A spin coater draws vacuum through its hollow spindle, whose 10 mm tail ends in a liquid trap. This part is the trap's roof and holds the tail's rotary seal. Roof and trap leave the machine sideways, along +x, as one unit. Origin: end of the tail, z up.

- Seal: 10 × 22 × 7 mm.
- Pulleys, 70 mm across, start at z = 12, at x = 0 and x = 200. The second slides out to 204.
- Two pillars at x = 95, y = ±58 have their shoulders at z = 10, with spigots below, 11.97 mm in diameter and 3.5 mm long. M6 screws come down through them.
- Trough below: 46 mm wide, from x = -23 to 265, with a gasket and ten M4 screws at x = 0, 62, 124, 186, 248, y = ±17.
- Suction: G1/8 elbow, far from the tail.
- The unit can drop 10.7 mm to clear the tail, then passes a 156 mm wide opening.
- 85 kPa vacuum, resist and solvents.
- Yearly need: 60.

Height decides this part. The seal must drop clear of the tail within 10.7 mm, and the pulleys turn just above. An 8.5 mm plate holds the 7 mm seal on a 1.5 mm lip. Its top lies 10 mm above the tail's end and 2 mm below the pulleys.

The plate follows the trough's outline, with two ears out to the pillars. Across the ears it measures 138 mm, so it passes the opening. Seats of 12 mm fit the spigots and centre the seal each time it goes back. Turning within their play shifts the seal by 0.03 × 95 / 116 = 0.025 mm. Press nuts in the ears take the two M6 screws.

The suction port is at x = 248, past the second pulley's rim at 239 and far from the dripping tail.

I have it laser-cut from 6061, then milled and anodised. Seal seat and pillar seats are cut in one setting, because their distance sets the seal's centre.

CAD program (OpenSCAD, mm):

```openscad
// Seal cap. The trap's roof. It stands still round the spindle's tail; two screws draw it up onto the spigots of its pillars.
// Origin: on the spindle's axis, at the plate's underside, 1.5 mm above the tail's end; z up. SEAL_CAP_Z and SEAL_Z are heights above the bench.

$fn = 96;
eps = 0.01;

LEAD_IN = 0.5;
// seal cap and trap are one drawer, which reaches from the spindle to the side opening
SEAL_CAP_W = 46;
SEAL_CAP_REACH = 265;
SEAL_CAP_Z = 44.5;
SEAL_CAP_H = 8.5;
SEAL_Z = 46;
SEAL_WELL_D = 14;
TRAP_L = 248;
TRAP_SCREW_Y = 17;
TRAP_SCREW_COUNT = 5;
SPACER_X = 95;
SPACER_Y = 58;
EAR_W = 22;
SPIGOT_SEAT = 12;
SPIGOT_SEAT_L = 4;
G8 = 9.73;
CLINCH_SHANK = 8.7;
SEAL_OD = 22;

SEAL_PILLARS = [for (side = [-1, 1]) [SPACER_X, side * SPACER_Y]];
TRAP_SCREWS = [for (k = [0 : TRAP_SCREW_COUNT - 1], side = [-1, 1])
    [k * TRAP_L / (TRAP_SCREW_COUNT - 1), side * TRAP_SCREW_Y]];
SEAL_FITTING = [TRAP_L, 0];  // in the trap's roof, at its far end

// Round holes from the top face down.
module holes(places, d, depth) {
    for (place = places)
        translate([place[0], place[1], SEAL_CAP_H - depth])
            cylinder(d = d, h = depth + eps);
}

module through_holes(places, d) {
    holes(places, d, SEAL_CAP_H + eps);
}

// Of seal cap, gasket and trap: round about the spindle, and square toward the side opening.
module drawer_outline(corner = 6) {
    half = SEAL_CAP_W / 2;
    hull() {
        circle(half);
        for (side = [-1, 1])
            translate([SEAL_CAP_REACH - corner, side * (half - corner)])
                circle(corner);
    }
}

module ears() {
    hull()
        for (place = SEAL_PILLARS)
            translate(place)
                circle(d = EAR_W);
}

// The inner corners between drawer and ears are rounded.
module plan(fillet = 8) {
    offset(r = -fillet)
        offset(delta = fillet)
            union() {
                drawer_outline();
                ears();
            }
}

// The seal's seat with its lead-in, and the well under it.
module seal_seat() {
    seat = SEAL_Z - SEAL_CAP_Z;
    rotate_extrude()
        polygon([
            [0, SEAL_CAP_H + eps],
            [SEAL_OD / 2 + LEAD_IN, SEAL_CAP_H + eps],
            [SEAL_OD / 2 + LEAD_IN, SEAL_CAP_H],
            [SEAL_OD / 2, SEAL_CAP_H - LEAD_IN],
            [SEAL_OD / 2, seat],
            [SEAL_WELL_D / 2, seat],
            [SEAL_WELL_D / 2, -eps],
            [0, -eps]
        ]);
}

difference() {
    linear_extrude(SEAL_CAP_H)
        plan();
    seal_seat();
    through_holes([SEAL_FITTING], G8);  // tapped through
    through_holes(TRAP_SCREWS, 4);  // tapped through
    holes(SEAL_PILLARS, SPIGOT_SEAT, SPIGOT_SEAT_L);
    through_holes(SEAL_PILLARS, CLINCH_SHANK);
}
```
